- Holds a rocking steam cylinder to its port block, and lets it swing 12.5° each way.
- Datum: the port face, where block and cylinder shoe meet.
- Shoe side: an M3 hole, 3.5 mm deep, that starts at a seat 0.2 mm beyond the face. The cylinder wall lies behind it.
- Block side: 7 mm thick. The hole is 4 mm for the first 3 mm and 4.2 mm for the rest.
- A spring, 5.8 mm outside and 4.4 inside, sits between the block's far side and the pin. It must be held at 5 mm long, where it gives 11.6 N.
- The cylinder pushes sideways with up to 8 N.
- A steam fitting lies 18 mm from the face, on the block side. The pin goes in from there before the fitting is mounted, as the fitting leaves only 11 mm behind the block.
- Steam and condensate. 600 a year.

The spring's load must come out right without adjustment, so a shoulder sets it. The shank is 0.2 + 7 + 5 = 12.2 mm long, from the seat in the shoe to the head. Screwed home, the pin holds the spring at exactly 5 mm, and the shoulder squares it to the shoe.

The shank is 3.96 mm, a running fit in the 4 mm bearing. The M3 end is 3 mm long in a 3.5 mm hole, so it can't touch the cylinder. Its thread is relieved for 1 mm at the shoulder, so that the shoulder seats. There 8 N × 1.7 mm bends a 2.3 mm core with about 11 MPa.

The head is a 5.5 mm hexagon, 2 mm high. It backs the spring, takes a spanner in the narrow space, and ends 4 mm short of the steam fitting.

It is turned from stainless 303 hexagon bar in one chucking, so shank, shoulder and thread run true.

CAD program (OpenSCAD, mm):

```openscad
/*
Pivot pin. It is screwed into the lapped shoe; its shoulder sets it square and fixes the spring's load.

z = 0 is the shoulder, 0.2 mm beyond the port face on the shoe side; the head is up, toward the steam fitting.
FACE_Y, TENON_Y and PIVOT_SEAT count from the engine's middle plane.
*/

$fn = 96;

PITCH = 0.5;
SCREW = 3;
RELIEF = 1;
RUN = 0.04;
FACE_Y = 22;
SHOE_RELIEF = 0.2;
PIVOT_D = 4;
PIVOT_THREAD_L = 3;
PIVOT_HEAD = 5.5;
PIVOT_HEAD_H = 2;
PIVOT_SPRING_FITTED_LENGTH = 5;  // 12 N
TENON_Y = 15;
PIVOT_SEAT = TENON_Y - PIVOT_SPRING_FITTED_LENGTH;
PIVOT_L = FACE_Y + SHOE_RELIEF - PIVOT_SEAT;
eps = 0.01;

function root(thread) = thread - 1.4 * PITCH;

// A chamfered threaded end below z = 0, relieved at the shoulder.
module stud(thread, length, relief = RELIEF) {
    tip = -length + (thread - root(thread)) / 2;
    rotate_extrude()
        polygon([
            [0, -length],
            [root(thread) / 2, -length],
            [thread / 2, tip],
            [thread / 2, -relief],
            [root(thread) / 2, -relief],
            [root(thread) / 2, eps],
            [0, eps],
        ]);
}

union() {
    cylinder(h = PIVOT_L + eps, d = PIVOT_D - RUN);
    translate([0, 0, PIVOT_L])
        cylinder(h = PIVOT_HEAD_H, d = PIVOT_HEAD / cos(30), $fn = 6);
    stud(SCREW, PIVOT_THREAD_L);
}
```
